The floor of a bench cooling bath carries its plant and passes 295 N into M6 feet at x ±88, y ±178 (mm from the centre of its underside, rear positive), 12 mm above the bench. It holds a 7.5 kg compressor on M6 bolts at x ±50.8, y -37.5 and 127.5, a condenser housing on M4 screws at ±45, -150, an earth stud at 62, 165, and M4 screws from side ledges at ±88, ±110, from the rear panel at x ±70, 24 up, and an M4 stud on the front wall at x -87, 34 up; the walls stand 202.5 apart across and 391.2 lengthwise, and a 1.2 mm thick flange of the front wall laps inside the left one at the front corner. A springy filter frame, 129 wide, its leading edge turned up 8.7 mm as it lies on the bench, slides out under the front wall and must turn upright at y -180 when pushed in, while a 19 mm drier 40 up and capillary loops 63 and 143 up, all near y 130 by the left wall, need tying against shaking; 2,000 are needed yearly.

Everything here fastens to one floor, so I make it one piece of 1.5 mm galvanised steel, laser-cut and folded. Side flanges 16 mm high stiffen it and leave 1.4 mm to each wall, which lets the front wall's flange in at the left with 0.2 mm to spare. The rear edge turns up 33 mm to take the panel's screws, and a 16 mm wide lug rises 44 mm for the front wall.

The sheet is too thin to tap well, so the foot, ledge and rear panel holes are sized for clinch nuts: 8.7 mm for M6 and 5.4 mm for M4.

For the filter, a 134 mm notch opens the front edge. A tongue in it slopes down at 45° and stops 3.7 mm above the bench, lower than the frame's upturned edge, so the frame rides up it and turns upright as it is pushed in.

The left flange continues upward as a mast, 24 mm wide and 152 mm high. Pairs of slots above and below each pipe's height let cable ties hold the drier and capillary without another bracket.

CAD program (OpenSCAD, mm):

```openscad
// Base.

$fn = 96;

T = 1.21;
HEAVY = 1.52;
PLAY = 0.2;  // between panels that slide together
SKIRT_PLAY = 0.3;  // between the deck's skirt and the coated walls
CLINCH_4 = 5.4;  // holes for self-clinching nuts
CLINCH_6 = 8.7;
FOOT_H = 12;
DECK_W = 208;
DECK_L = 400;
CAB_X = DECK_W / 2 - T - SKIRT_PLAY;
CAB_Y = DECK_L / 2 - T - 2;
BASE_Z = FOOT_H;
BASE_X = CAB_X - 2 * T - PLAY;
BASE_Y = CAB_Y - T;
BASE_RIM = 16;
FRONT_STUD = [-87, 46];  // holds the front wall's free corner to the base
FRONT_LUG = [18, 44];
FEET = [for (x = [-88, 88], y = [-178, 178]) [x, y]];
LEDGE_SCREWS = [for (x = [-88, 88], y = [-110, 110]) [x, y]];
REAR_SCREW_XS = [-70, 70];
REAR_SCREW_Z = 36;
SHROUD_SCREWS = [[-45, -150], [45, -150]];
FILTER_SLOT = 134;
RAMP_Y = -178.5;
RAMP_L = 8.5;
POT_Y = 45;
MOUNTS = [for (x = [-50.8, 50.8], y = [-82.5, 82.5]) [x, POT_Y + y]];
DRIER_D = 19;
MAST_X = HEAVY - BASE_X;
MAST_Y = 130;
MAST_W = 24;
MAST_TOP = 164;
DRIER_Z = 52;
TIE_W = 3.6;
CAPILLARY_D = 2;
LOOP_R = 40;
LOOP_Z = 115;
MAST_TIES = [  // height, and what each goes round
    [DRIER_Z, DRIER_D],
    for (s = [-1, 1]) [LOOP_Z + s * LOOP_R, CAPILLARY_D]
];
RELIEF = 1.5;
EARTH_AT = [62, 165];

flat = BASE_X - 2 * HEAVY;
middle = HEAVY / 2;
mast = MAST_X - HEAVY / 2;
eps = 0.01;

function heading(v) = atan2(v[1], v[0]);
function left(a) = [-sin(a), cos(a)];

// Arc round the corner b of the line a-b-c, of radius r, moved to the left by o.
function corner(a, b, c, r, o) =
    let (
        u = b - a,
        v = c - b,
        start = heading(u),
        turn = atan2(cross(u, v), u * v),
        s = sign(turn),
        centre = b - u / norm(u) * r * tan(abs(turn) / 2) + s * r * left(start),
        steps = ceil($fn * abs(turn) / 360)
    )
    [for (i = [0:steps]) centre - (s * r - o) * left(start + turn * i / steps)];

// One face of a sheet bent along the line p.
function face(p, r, o) =
    let (n = len(p) - 1)
    [
        p[0] + o * left(heading(p[1] - p[0])),
        for (i = [1:n - 1]) each corner(p[i - 1], p[i], p[i + 1], r, o),
        p[n] + o * left(heading(p[n] - p[n - 1]))
    ];

// Sheet t thick, bent along the line p, and length long.
module bent(p, t, length) {
    r = 1.5 * t;
    back = face(p, r, -t / 2);
    linear_extrude(length)
        polygon(concat(face(p, r, t / 2), [for (i = [len(back) - 1:-1:0]) back[i]]));
}

// The same, with the line in y and z, and running along +x from x.
module bent_along_x(x, p, t, length) {
    translate([x, 0, 0])
        rotate([90, 0, 90])
            bent(p, t, length);
}

// A floor on z = 0 with two walls that run along y.
module channel(w, length, h, t) {
    a = (w - t) / 2;
    translate([0, length / 2, 0])
        rotate([90, 0, 0])
            bent([[-a, h], [-a, t / 2], [a, t / 2], [a, h]], t, length);
}

module holes(places, d, depth, turn = [0, 0, 0]) {
    for (p = places)
        translate(p)
            rotate(turn)
                cylinder(d = d, h = 2 * (depth + eps), center = true);
}

module sheets() {
    difference() {
        union() {
            channel(2 * BASE_X, 2 * BASE_Y - 10, BASE_RIM, HEAVY);
            bent_along_x(1 - flat,
                [[0, middle], [BASE_Y - middle, middle], [BASE_Y - middle, 33]],
                HEAVY, 2 * flat - 2);
            bent_along_x(FRONT_STUD[0] - FRONT_LUG[0] / 2 + 1,
                [[0, middle], [middle - BASE_Y, middle], [middle - BASE_Y, FRONT_LUG[1]]],
                HEAVY, FRONT_LUG[0] - 2);
        }
        translate([0, -BASE_Y, 0])
            cube([FILTER_SLOT, 2 * (BASE_Y + RAMP_Y + 3), 10], center = true);
    }

    // carries the filter, and turns it upward as it is pushed in
    bent_along_x(RELIEF - FILTER_SLOT / 2,
        [[RAMP_Y + 5, middle], [RAMP_Y, middle], [RAMP_Y - RAMP_L, middle - RAMP_L]],
        HEAVY, FILTER_SLOT - 2 * RELIEF);

    // the mast, rooted in the side wall
    translate([-BASE_X, MAST_Y - MAST_W / 2, BASE_RIM / 2])
        cube([HEAVY, MAST_W, MAST_TOP - BASE_Z - BASE_RIM / 2]);
}

difference() {
    sheets();

    for (tie = MAST_TIES, s = [-1, 1])
        translate([mast, MAST_Y, tie[0] - BASE_Z + s * (tie[1] / 2 + 0.8)])
            cube([2 * HEAVY, TIE_W + 1, 1.6], center = true);

    holes(FEET, CLINCH_6, HEAVY);
    holes(LEDGE_SCREWS, CLINCH_4, HEAVY);
    holes(MOUNTS, 6.6, HEAVY);
    holes(SHROUD_SCREWS, 4.5, HEAVY);
    holes([EARTH_AT], 4, HEAVY);
    holes([for (x = REAR_SCREW_XS) [x, BASE_Y, REAR_SCREW_Z - BASE_Z]], CLINCH_4, HEAVY, [90, 0, 0]);
    holes([[FRONT_STUD[0], -BASE_Y, FRONT_STUD[1] - BASE_Z]], 5.8, HEAVY, [90, 0, 0]);
}
```
